- Inside a lathe's headstock, a little oil must run to a sight glass at the front, to show the operator that the pump works.
- Datum: spindle axis; x along it from the left end, y rearward, z up.
- Start: a union with cutting ring for 6 mm pipe, pointing up at x 180, y 137. The pipe bottoms at z 135, and the nut's top is at z 145.
- End: a vertical drilled hole, Ø6.2, at x 264, y -306, open at the top at z 56. At z 40 it breaks into the sight glass's bore, which the pipe must not enter.
- The lid closes the housing at z 164.
- Oil at about 1 bar, metered before the union; warm, with some vibration.
- It is fitted from above, after the gears. 120 a year.

Both ends point straight up, so the pipe rises, crosses and drops, with all three legs in one plane. Two equal bends make it.

I use soft copper tube, 6 mm outside with a 1 mm wall. A cutting ring grips it, it bends by hand tool, and a fitter can correct it in place. The 4 mm bore is ample for a metered trickle.

The height is tight. The crossing leg's centre lies at z 158, so its top is at 161, 3 mm below the lid's joint. A bend radius of 12 mm, twice the diameter, starts at z 146, just 1 mm above the union's nut. A radius above 13 mm would run into the nut.

The far leg ends at z 44, 12 mm deep in its hole. It needs no fitting there, because the oil leaves without pressure, and the pipe simply lowers in from above.

The part in CadQuery (millimetres):

```python
"""Sight pipe."""

import math
import cadquery as cq


def polar(radius, angle, centre=(0, 0)):
    return (
        centre[0] + radius * math.cos(math.radians(angle)),
        centre[1] + radius * math.sin(math.radians(angle)),
    )


def grid(us, vs):
    return [(u, v) for u in us for v in vs]


BACK_ANGLE = 10
BACK_AXIS = polar(180, BACK_ANGLE)
HEAD_GLASSES = [(264, 27, -350), (575, -185, -372)]
MANIFOLD_AT = (180, BACK_AXIS[0])
MANIFOLD_Z = 105
MANIFOLD_HEIGHT = 24
MANIFOLD_PORTS = grid((0,), (-40, -20, 0, 20, 40))
PIPE_D = 6
PIPE_WALL = 1
PIPE_BEND = 12
PIPE_Z = 158
UNION_SEAT = 6
SIGHT_OIL_WAY = (HEAD_GLASSES[0][0], -306, 44)


def around(centre, places):
    return [(centre[0] + u, centre[1] + v) for u, v in places]


OIL_PORTS = [(x, y, MANIFOLD_Z + MANIFOLD_HEIGHT + UNION_SEAT) for x, y in around(MANIFOLD_AT, MANIFOLD_PORTS)]


def oil_pipe(start, end, top=PIPE_Z):
    """Up from one port, across, and down into the other."""
    dx, dy = end[0] - start[0], end[1] - start[1]
    span = math.hypot(dx, dy)
    rise = top - start[2]
    # upright plane through both ports: x runs across, y runs up
    upright = cq.Plane(origin=start, xDir=(dx, dy, 0), normal=(dy, -dx, 0))
    path = (
        cq.Workplane(upright)
        .moveTo(0, 0)
        .lineTo(0, rise - PIPE_BEND)
        .tangentArcPoint((PIPE_BEND, rise), relative=False)
        .lineTo(span - PIPE_BEND, rise)
        .tangentArcPoint((span, rise - PIPE_BEND), relative=False)
        .lineTo(span, end[2] - start[2])
    )
    return (
        cq.Workplane("XY", origin=start)
        .circle(PIPE_D / 2)
        .circle(PIPE_D / 2 - PIPE_WALL)
        .sweep(path)
    )


result = oil_pipe(OIL_PORTS[0], SIGHT_OIL_WAY)
```
